A small hydraulic gear pump feeds a lifting cylinder. This part takes the motor's torque and turns the second gear, at 3,200 rpm in either direction.

Distances run from the front face of the gear chamber, which looks toward the motor.
- Chamber: 15.26 mm bore, nominally 5 mm deep. It is ground to suit the finished gears, with 0.006 mm of play at each face.
- Second gear: 17 teeth, module 0.8, 20° pressure angle, 13.6 mm between centres, 0.06 mm backlash.
- Two PTFE-lined bushes, burnished in place to 8 H7 (8.000 to 8.015 mm) and 8 mm long: 0.1 to 8.1 mm in front, and 5.1 to 13.1 mm behind in a hole that ends at 14 mm. Each bore opens to 9 mm over the last 0.6 mm at both ends.
- Lip seal for an 8 mm shaft: 10 to 15 mm in front.
- Coupling slot: 4.1 mm wide, mouth 19 mm and floor 25 mm in front.
- Loads: 1.2 N m, and oil at 184 bar on one side.
- Mineral oil, -20 to +60 °C.
- 3,000 a year.

The mating gear and the centre distance settle the teeth: 17 of module 0.8, each thinned by 0.03 mm for its half of the backlash.

Gear and shaft are one piece of 16MnCr5. The tooth roots lie at 11.6 mm, so a separate gear would have only 1.8 mm of metal over an 8 mm shaft, too little for a key. The teeth are hobbed, then the part is case-hardened and ground: a hard skin for teeth, seal and bushes, over a tough core for the drive end.

The journals are 7.97 mm. That lets the gear shift 0.015 to 0.023 mm sideways in its H7 bushes, less than the 0.03 mm at its tips, so the teeth stay off the chamber wall. 

The shaft ends in a tang 4 mm thick and 6 mm long, 0.2 mm short of the slot's floor. At 1.2 N m it sees about 1,200 / (0.24 × 6.9 × 4²) = 45 MPa in torsion. It begins beyond the seal, which therefore runs on a full round.

The part in CadQuery (millimetres):

```python
"""Drive gear."""

from math import acos, cos, degrees, pi, radians, sin, tan
import cadquery as cq

BLOCK_T = 28
FACE = BLOCK_T / 2
PLAY = 0.03  # of a running fit
SIDE_PLAY = 0.006  # at each face of the gear, once the chamber is ground to suit: the leak grows with its cube
MODULE = 0.8
TEETH = 17
BACKLASH = 0.06
JOURNAL_D = 8
BUSH_L = 8
PUMP_BASE_T = 10
GEAR_PLATE_T = 5
COUPLING_L = 16
COUPLING_AT = -11
TANG_T = 4
TANG_L = 6
CENTRES, TIP_D = MODULE * TEETH, MODULE * (TEETH + 2)
GEAR_AT = FACE + PUMP_BASE_T
DRIVE_L = GEAR_AT - COUPLING_AT - COUPLING_L + TANG_L - 0.2


def solid(*profile):
    """Revolves (diameter, z) points about z, closed to the axis."""
    points = [(0, profile[0][1]), *[(d / 2, z) for d, z in profile], (0, profile[-1][1])]
    return cq.Workplane("XZ").polyline(points).close().revolve(360, (0, 0, 0), (0, 1, 0))


def gear_outline(z):
    """Involute teeth, 20 degrees."""
    base, root = CENTRES / 2 * cos(radians(20)), CENTRES / 2 - 1.25 * MODULE
    involute = lambda r: tan(acos(base / r)) - acos(base / r)
    half = lambda r: degrees((pi * MODULE - BACKLASH) / 2 / CENTRES + involute(CENTRES / 2) - involute(r))
    point = lambda r, angle: (r * cos(radians(angle)), r * sin(radians(angle)))
    radii, step = [base + (TIP_D / 2 - base) * k / 4 for k in range(5)], 360 / TEETH
    tip, foot = radii[-1], half(base) + 1
    outline = cq.Workplane("XY", origin=(0, 0, z)).moveTo(*point(root, -foot))
    for at in (step * k for k in range(TEETH)):
        outline = (
            outline.lineTo(*point(base, at - half(base)))
            .spline([point(r, at - half(r)) for r in radii[1:]], includeCurrent=True)
            .threePointArc(point(tip, at), point(tip, at + half(tip)))
            .spline([point(r, at + half(r)) for r in radii[-2::-1]], includeCurrent=True)
            .lineTo(*point(root, at + foot))
            .threePointArc(point(root, at + step / 2), point(root, at + step - foot))
        )
    return outline.close()


GEAR_W = GEAR_PLATE_T - 2 * SIDE_PLAY


def journals(front):
    """The shaft before and behind the teeth, each from its end to its root."""
    d = JOURNAL_D - PLAY
    return [[(d - 1, end), (d, end + 0.5 * way), (d, face - 0.5 * way), (d + 0.8, face)]
            for end, face, way in ((-front, SIDE_PLAY, 1), (GEAR_PLATE_T + BUSH_L, SIDE_PLAY + GEAR_W, -1))]


def tang(z):
    """Cutter for two flats on the shaft that ends at z."""
    across = (TANG_T + JOURNAL_D) / 2
    return (
        cq.Workplane("XY", origin=(0, 0, z))
        .pushPoints([(0, across), (0, -across)])
        .rect(2 * JOURNAL_D, JOURNAL_D)
        .extrude(TANG_L)
    )


before, behind = journals(DRIVE_L)
result = (
    gear_outline(SIDE_PLAY)
    .extrude(GEAR_W)
    .union(solid(*before, *behind[::-1]))
    .cut(tang(-DRIVE_L))
)
```
